A humanoid robot's upper body leans sideways about an axis that runs front to back through the waist. At the front, a 20 x 32 x 7 mm ball bearing carries that axis, and this part joins the bearing to the underside of the torso's floor. From the bearing's axis and front face: the floor lies 48 mm above, with holes for three M5 screws at 0 and ±54 mm and two 4 mm dowels at ±45 mm, all 6 mm behind the face. A plate that keeps the bearing in lies on the front, with six M4 holes on a 40 mm circle. The waist's cross block moves 14 mm behind the face. In the deepest bow, 40°, the foot of the fork that carries the waist comes up to 31 mm below the axis, 13 mm behind the face, and its front slopes down and forward from there. The body also leans up to 15° to either side. The bearing brings 2.3 kN up or down and 1 kN sideways. Ten are needed a year, for indoor use.

The load hangs from the floor, so the simplest path is a flat plate on edge, milled from 7075. I make it 12 mm thick. That leaves 2 mm to the cross block and 3.5 mm of metal on each side of the M5 threads in its top edge. Only in front of the middle thread is it 1.5 mm, where the front face has a 4.5 mm recess, 2 mm deep.

The bearing is pressed in from the front, 0.02 mm tight and 7 mm deep, against a shoulder round a 28 mm hole that lets the journal through. The lower edge stops 26 mm below the axis: 10 mm of metal under the bearing, 5 mm short of the fork's foot in the deepest bow. With a full lean as well, an edge that stayed level out to 28 mm beside the axis would reach 32 mm down and pass the foot by only 0.4 mm, which play and flexing can use up. So mine slopes up from 16 mm beside the axis, to 14 mm below it at the ends: the plate then reaches 29 mm down and passes the foot by over 2 mm.

The top is 144 mm wide to take the outer screws, and narrows below them to save weight. Three M5 screws share 2.3 kN over 3 × 14.2 mm², 54 MPa. But the bearing's middle lies 2.5 mm in front of them, so the load tips the plate on its rear edge and makes that 54 × 8.5 / 6 = 77 MPa. The sideways 1 kN, 48 mm below the floor, adds 48 N m / 108 mm = 0.44 kN to an outer screw, 31 MPa. That is 108 MPa in all, a ninth of the 970 MPa that a class 12.9 screw bears. The dowels take the sideways 1 kN at 40 MPa, so the screws needn't locate anything. Four 5.5 mm holes go through beside the bearing.

The part in CadQuery (millimetres):

```python
"""Waist bracket. The bearing's axis is the y axis, z points up, and the front face lies at y = -80."""

import cadquery as cq

LEAD = 0.4  # lead-in chamfer of seats and spigots
PITCH = {5: 0.8}

TIGHT = 0.02
CAGE_Y = 74
CAGE_WALL = 6
FLOOR_Z = 48
FLOOR_TOP = 58
CAGE_OUT = CAGE_Y + CAGE_WALL
NOSE_BEARING = (20, 32, 7)
BRACKET_LOW = -26  # clears the fork's foot in the deepest bow

THICKNESS = 12
front = cq.Workplane("XZ", origin=(0, -CAGE_OUT, 0))
top = cq.Workplane("XY", origin=(0, 6 - CAGE_OUT, FLOOR_Z))

# the lower edge slopes up to both sides, to clear the fork's foot in a full lean too
half = [(16, BRACKET_LOW), (54, -14), (50, 4), (72, FLOOR_Z - 6), (72, FLOOR_Z)]
bracket = (
    front.polyline(half + [(-x, z) for x, z in reversed(half)])
    .close()
    .extrude(-THICKNESS)
)
bracket = bracket.edges("|Y").edges(">>Z[2]").fillet(9)
bracket = bracket.edges("|Y").edges(">>Z[1]").fillet(8)
bracket = bracket.edges("|Y").edges("<Z").fillet(20)

# bearing seat
bracket = (
    bracket.cut(front.circle((NOSE_BEARING[1] - TIGHT) / 2).extrude(-NOSE_BEARING[2]))
    .faces("<Y")
    .edges(cq.selectors.NearestToPointSelector((0, -CAGE_OUT, 0)))
    .chamfer(LEAD)
)

# openings through the plate and the shallow pocket in its front
bracket = (
    bracket.cut(front.circle((NOSE_BEARING[1] - 4) / 2).extrude(-THICKNESS))
    .cut(
        front.pushPoints([(-37, 22), (37, 22), (-45, -10), (45, -10)])
        .circle(5.5 / 2)
        .extrude(-THICKNESS)
    )
    .cut(front.pushPoints([(0, FLOOR_Z - 5)]).circle(4.5 / 2).extrude(-2))
)

# tapped holes for the waist cap, M4
bracket = bracket.cut(
    front.polarArray(40 / 2, 0, 360, 6).circle(4 / 2).extrude(-THICKNESS)
)

# blind tapped holes in the top with their core holes, M5 x 12 with a grip of 4
d, p = 5, PITCH[5]
depth = 12 - 4 + 2 * p
spots = [(-54, 0), (0, 0), (54, 0)]
bracket = bracket.cut(top.pushPoints(spots).circle(d / 2).extrude(-depth)).cut(
    top.pushPoints(spots).circle((d - p) / 2).extrude(-depth - 2 * p)
)

# tight dowel seats with the drill's cone, for pins 4 x 16
pin_d = 4 - TIGHT
pin_depth = 16 + 1 - (FLOOR_TOP - FLOOR_Z)
seat = (
    cq.Workplane("XZ", origin=(0, 6 - CAGE_OUT, FLOOR_Z))
    .polyline([(0, 0), (pin_d / 2, 0), (pin_d / 2, -pin_depth), (0, -pin_depth - 0.3 * pin_d)])
    .close()
    .revolve(360, (0, 0, 0), (0, 1, 0))
)
for x in (-45, 45):
    bracket = bracket.cut(seat.translate((x, 0, 0)))

result = bracket
```
